- Soft mount between a drone's body and its camera. Four share a hung mass of 13 g.
- Datum: top of the camera's support plate, on the mount's axis; z up, mm.
- Plate: 1.5 thick, hole 5.2 across.
- Body floor above it: underside at z 6, 1.05 thick, hole 2.6 across.
- The camera hangs from the floor, so the mount is in light tension in level flight.
- Rotors shake the body at about 167 Hz in hover and up to 233 Hz. The camera should bounce at no more than a third of the hover figure.
- Fitted by hand, without tools or glue. It must not pull out in a rough landing.
- Outdoor use, hot and cold.
- 200,000 a year.

A bounce of 50 Hz with 13 g needs 0.013 x 314² = 1.3 N/mm in all, or 0.32 N/mm from each mount. A solid rubber plug in a 6 mm gap would be far stiffer, so I make a hollow ball 7 mm across with a 0.55 mm wall. Silicone of 30 Shore A keeps its softness in heat and cold. The frequency remains to be tested.

The ball's open end is a grooved collar that snaps into the plate's 5.2 mm hole, with a 0.6 mm lip on each face. On top, a 2.6 mm neck passes the floor and ends in a barb 3.8 across. A thin tail, 3.5 mm long, lets the fitter pull the barb through by hand. By the same tail the mount is first drawn up through the plate from below: the hollow ball and the upper lip fold through the hole, and the lower lip stops against the plate. I ask the camera's designer to have this done before the camera goes under the plate.

A collar with the ball's 0.55 mm wall does not hold in a rough landing. At 2 m/s the camera stretches mounts of 50 Hz by 2 / 314 = 6.4 mm and pulls on each with 0.32 x 6.4 = 2 N. On the lower lip, 16.3 mm round and 0.58 mm out from the middle of the wall, that makes 0.07 N mm per mm and bends the 0.55 mm wall at 6 x 0.07 / 0.55² = 1.4 MPa. The rubber's modulus is only about 1.1 MPa, so the lip folds into the hollow and slips out. So from the plate's top down the bore narrows to 2.5 mm, which makes the collar's wall 1.35 mm thick. The lip is then 0.98 mm out from the middle of the wall, which makes 0.12 N mm per mm and 6 x 0.12 / 1.35² = 0.4 MPa, about a third of the modulus. Even with the bore squeezed shut, the lip's 27 mm² of rubber are more than the hole's 21, so it can't slip out by folding alone. The bore goes right through, because air shut in the ball could add about 0.2 N/mm to each mount's 0.32 and lift the bounce to 64 Hz, over the 56 allowed. A pull test must still show that collar and barb both hold 2 N.

It is compression moulded round a core. The ball is 5.9 mm inside and the collar's bore 2.5, so the rubber stretches by 136 % as it is stripped off. Silicone this soft tears only beyond 400 %.

The part in build123d (millimetres):

```python
"""Damper."""

import math
from build123d import *

WALL = 1.05
DAMPER_D = 7
DAMPER_H = 6
DAMPER_WALL = 0.55
DAMPER_MOUTH, DAMPER_NECK, DAMPER_LIP, DAMPER_TAIL = 5.2, 2.6, 0.6, 3.5
DAMPER_BORE = 2.5  # through the collar
CARRIER_T = 1.5  # the camera's plate


def tan(angle):
    return math.tan(math.radians(angle))


def rod(start, way, d, length, draft=0.0):
    """A round pin of diameter d at start, narrowing along way."""
    plane = Plane(Vector(start), z_dir=Vector(way))
    return Solid.make_cone(d / 2, d / 2 - length * tan(draft), length, plane) if draft else Solid.make_cylinder(d / 2, length, plane)


def post(x, y, d, z0, z1, draft=0.0):
    return rod((x, y, z0), (0, 0, z1 - z0), d, abs(z1 - z0), draft)


def damper_ball(wall=0.0):
    ball = post(0, 0, DAMPER_D - 2 * wall, 0.4 + wall, DAMPER_H - 0.8 - wall)
    return ball.fillet(2.2 - wall, ball.edges().filter_by(GeomType.CIRCLE))


def damper_hollow(low=-3):
    """Narrow from the plate's top down, so that the lower lip can't fold into it."""
    return damper_ball(DAMPER_WALL).fuse(post(0, 0, DAMPER_MOUTH - 2 * DAMPER_WALL, 0, DAMPER_H / 2), post(0, 0, DAMPER_BORE, low, 1))


# A hollow ball of 30 Shore A; on four the camera is meant to bounce at 50 Hz and sway at 35, and the rotors turn at 160 and more.
# Its open end is pinched into the plate, on whose top the origin lies, and its tail draws the barb through the body's floor
mouth, neck, lip, low, top = DAMPER_MOUTH / 2, DAMPER_NECK / 2, DAMPER_LIP, -CARRIER_T, DAMPER_H + WALL
with BuildPart() as damper:
    with BuildSketch(Plane.XZ):
        Polygon((0, low - 0.8), (mouth + lip - 0.3, low - 0.8), (mouth + lip, low - 0.5), (mouth + lip, low), (mouth, low), (mouth, 0), (mouth + lip, 0), (mouth + lip, 0.55), (mouth, 0.55),
                (mouth, 2), (neck, DAMPER_H - 2), (neck, DAMPER_H - 0.55), (neck + lip, DAMPER_H - 0.55), (neck + lip, DAMPER_H), (neck, DAMPER_H), (neck, top), (neck + lip, top), (neck + lip, top + 0.4),
                (0.7, top + 1.6), (0.6, top + 1.6 + DAMPER_TAIL), (0, top + 1.6 + DAMPER_TAIL), align=None)
    revolve(axis=Axis.Z)
    add(damper_ball())
    add(damper_hollow(), mode=Mode.SUBTRACT)

result = damper.part
```
